Turned by wet fingers, this part clamps a soap pump onto a bottle neck. The neck's top is the datum. Its 24/410 thread is 23.8 mm over the crests, with a pitch of 3.175 mm, and its shoulder lies 16.4 mm down. The thread's ridge is 0.9 mm wide at the crest and climbs two turns, starting 8.7 mm down. The finish asks for an inside thread of 24 ±0.2 mm at the root and 22 ±0.2 mm at the crest.

The pump's flange, 22 mm across, has its top at +2.3 mm, and the clamp presses there to squeeze a gasket. Above the flange a 15.9 mm spigot with a 16.6 mm bead must pass through. A 19 mm cap is then fitted with its underside at +4.1 mm; the part must turn freely beneath it and not come off. The moulds have no unscrewing cores. Yearly volume is 300,000.

PP suits a thread that has to be pulled off its core, as it can stretch by about 5% and recover. A 22 mm crest would need 10%, so the crest is 23.1 mm, with 30 degree flanks and 0.3 mm roundings. This misses the finish's crest size. It leaves 0.35 mm of overlap a side on this neck, over two turns, and the holding torque must be tested.

The hole in the roof is 16.9 mm: it narrows slightly upward and passes the bead with just over 0.1 mm a side, while the 19 mm cap still overlaps it by 1 mm. The roof is 1.5 mm thick, which leaves 0.3 mm below the cap for free turning.

The skirt ends 1.7 mm above the neck's shoulder, so it cannot land before the gasket is squeezed. For wet fingers, 72 ribs stand 0.25 mm proud and run along the mould's pull.

CAD program (CadQuery, mm):

```python
"""Collar."""

import cadquery as cq
from math import radians, tan

DRAFT = 0.6
FLANK = 30  # of the threads
ROOT_R = 0.4  # of inside corners
NECK_PITCH = 3.175
NECK_T = 23.8
NECK_CREST_W, NECK_TURNS, NECK_THREAD_Z = 0.9, 2, -8.7
FLANGE_TOP = 2.3
COLLAR_D, COLLAR_Z, COLLAR_TOP, COLLAR_EDGE_R = 26.2, -14.7, 3.8, 1
COLLAR_RIBS, COLLAR_RIB_D, COLLAR_RIB_H, COLLAR_BAND_H = 72, 1, 0.25, 0.8
COLLAR_T, COLLAR_DRAFT, COLLAR_HOLE = 24.25, 0.7, 16.9  # fits a 24/410 neck
COLLAR_E, COLLAR_THREAD_R = 23.1, 0.3  # 22 in the standard, which needs an unscrewing core; this rounded thread strips with 5% of stretch


def slope(height, angle=DRAFT):
    return abs(height) * tan(radians(angle))


def flank_gap(crest_w, male_d, female_d):
    """How far apart, along the axis, two thread ridges lie when their flanks bear."""
    return crest_w + slope((male_d - female_d) / 2, FLANK)


def post(d, start, end, draft=DRAFT):
    """A round post or core, d across at start, that narrows toward end by the draft."""
    return (
        cq.Workplane("XZ")
        .polyline([(0, start), (d / 2, start), (d / 2 - slope(end - start, draft), end), (0, end)])
        .close()
        .revolve(360, (0, 0, 0), (0, 1, 0))
    )


def collar_thread():
    """The ridge that bears under the neck's thread; crest and root are rounded, so that it rides off its core."""
    z = NECK_THREAD_Z - flank_gap(NECK_CREST_W, NECK_T, COLLAR_E)
    crest, root = COLLAR_E / 2, COLLAR_T / 2 - slope(z - NECK_PITCH / 2 - COLLAR_Z, COLLAR_DRAFT)
    half = NECK_CREST_W / 2 + slope(root - crest, FLANK)
    foot = [(root, half), (root, half + COLLAR_THREAD_R), (root + COLLAR_THREAD_R, half + COLLAR_THREAD_R)]
    land = [(crest, z + NECK_CREST_W / 2), (crest + slope(NECK_CREST_W, 2), z - NECK_CREST_W / 2)]
    points = [*land, *[(r, z - h) for r, h in foot], *[(r, z + h) for r, h in reversed(foot)]]
    section = (
        cq.Sketch()
        .polygon([*points, points[0]])
        .vertices(cq.selectors.BoxSelector((crest - 0.1, z - half - 0.1, -1), (root + 0.1, z + half + 0.1, 1)))
        .fillet(COLLAR_THREAD_R)
        .reset()
    )
    helix = cq.Wire.makeHelix(NECK_PITCH, NECK_PITCH * NECK_TURNS, root, cq.Vector(0, 0, z))
    return cq.Workplane("XZ").placeSketch(section).sweep(cq.Workplane(obj=helix), isFrenet=True)


rib_z = COLLAR_Z + COLLAR_BAND_H
bore = post(COLLAR_T, COLLAR_Z, FLANGE_TOP, COLLAR_DRAFT).faces(">Z").edges().fillet(ROOT_R)
rib = post(COLLAR_RIB_D, rib_z, COLLAR_TOP - COLLAR_EDGE_R)
ribs = (
    cq.Workplane("XY")
    .polarArray((COLLAR_D - COLLAR_RIB_D) / 2 + COLLAR_RIB_H, 0, 360, COLLAR_RIBS)
    .eachpoint(rib.val())
)

collar = (
    post(COLLAR_D, COLLAR_Z, COLLAR_TOP)
    .faces(">Z")
    .edges()
    .fillet(COLLAR_EDGE_R)
    .union(post(COLLAR_D + 2 * COLLAR_RIB_H + 0.1, COLLAR_Z, rib_z, 2))
    .cut(bore)
    .cut(post(COLLAR_HOLE, FLANGE_TOP, COLLAR_TOP, 1))
    .union(collar_thread())
    .union(ribs)
)

result = collar
```
